This is the upper edge of the front bumper on a 330 kg floor-cleaning robot, and it keeps door frames and trolleys off the bodywork above the bumper's flat steel bar. It lies on the top edge of that bar, which is 5 mm thick and, on its centreline, runs straight for 461 mm across the front, turns 77° at a radius of 102.5 mm at each end, and runs on straight for 129 mm; a rubber face stands 12.5 mm ahead of the centreline and must touch first, and the bar's two front supports are 300 mm apart. The drives can press it against a post with 800 N, the floors are wet, and we build 200 robots a year.

A round bar has no edge to catch a trolley or a shin, and it bends to the bumper's line without a tool of its own. I take 20 mm bar in S235, which can be welded to the flat bar and coated with it.

The strength check leaves the flat bar out. With 800 N midway between supports 300 mm apart, the rail sees 800 x 300 / 4 = 60 Nm. A 20 mm bar has 785 mm³, so the stress is 76 MPa.

The rail follows the bar's line 0.5 mm further in, with bends of 102 mm radius. Its front then lies 3 mm behind the rubber face, so the rubber meets an obstacle ahead first. Each side runs straight for 129 mm and ends level with the flat bar. It must not run on: the sides splay 13° outward to the rear and the rubber ends with the flat bar, so with 26 mm more each end of the rail would stand 2.5 mm further out than the rubber and meet a door frame first. At 129 mm it stays 3.4 mm inside the rubber's widest point. Both ends have a 2 mm chamfer, because hands reach them.

The part in build123d (millimetres):

```python
"""Bumper rail, drawn in its place on the robot: x runs rearward from the drive axle, y to the right from the middle, z up from the floor."""

import math
from build123d import *

def tan(angle):
    return math.tan(math.radians(angle))


def polar(angle, length=1):
    return Vector(math.cos(math.radians(angle)), math.sin(math.radians(angle))) * length


UP = (0, 0, 1)
FLOOR_Z = 213  # top edge of the flat bar, on which the rail lies
BUMPER_X, BUMPER_CORNER_Y, BUMPER_R, BUMPER_FLARE = -620, 322, 115, 13  # the rubber's face
RUBBER_T = 10
RAIL_SIDE = 129  # ends level with the flat bar; a longer side would stand out past the rubber
RAIL_D = 20


def bumper_corner(inset):
    """Where the bumper's front and its right side would meet, so far inside the rubber's face."""
    return Vector(BUMPER_X + inset, BUMPER_CORNER_Y - inset * tan(45 - BUMPER_FLARE / 2))


def bumper_line(inset, side, z):
    """The bumper's run from its left end to its right; side is the straight behind each corner."""
    corner, r = bumper_corner(inset), BUMPER_R - inset
    end = corner + polar(BUMPER_FLARE, side + r * tan(45 - BUMPER_FLARE / 2))
    with BuildLine() as line:
        FilletPolyline(*[(p.X, s * p.Y, z) for p, s in ((end, -1), (corner, -1), (corner, 1), (end, 1))], radius=r)
    return line.wire()


def section_plane(path):
    return Plane(path @ 0, x_dir=(path % 0).cross(Vector(UP)), z_dir=path % 0)


path = bumper_line(RUBBER_T + 3, RAIL_SIDE, FLOOR_Z + RAIL_D / 2)
with BuildPart() as rail:
    with BuildSketch(section_plane(path)):
        Circle(RAIL_D / 2)
    sweep(path=path)
    chamfer([edge for face in rail.faces().filter_by(GeomType.PLANE) for edge in face.edges()], 2)

result = rail.part
```
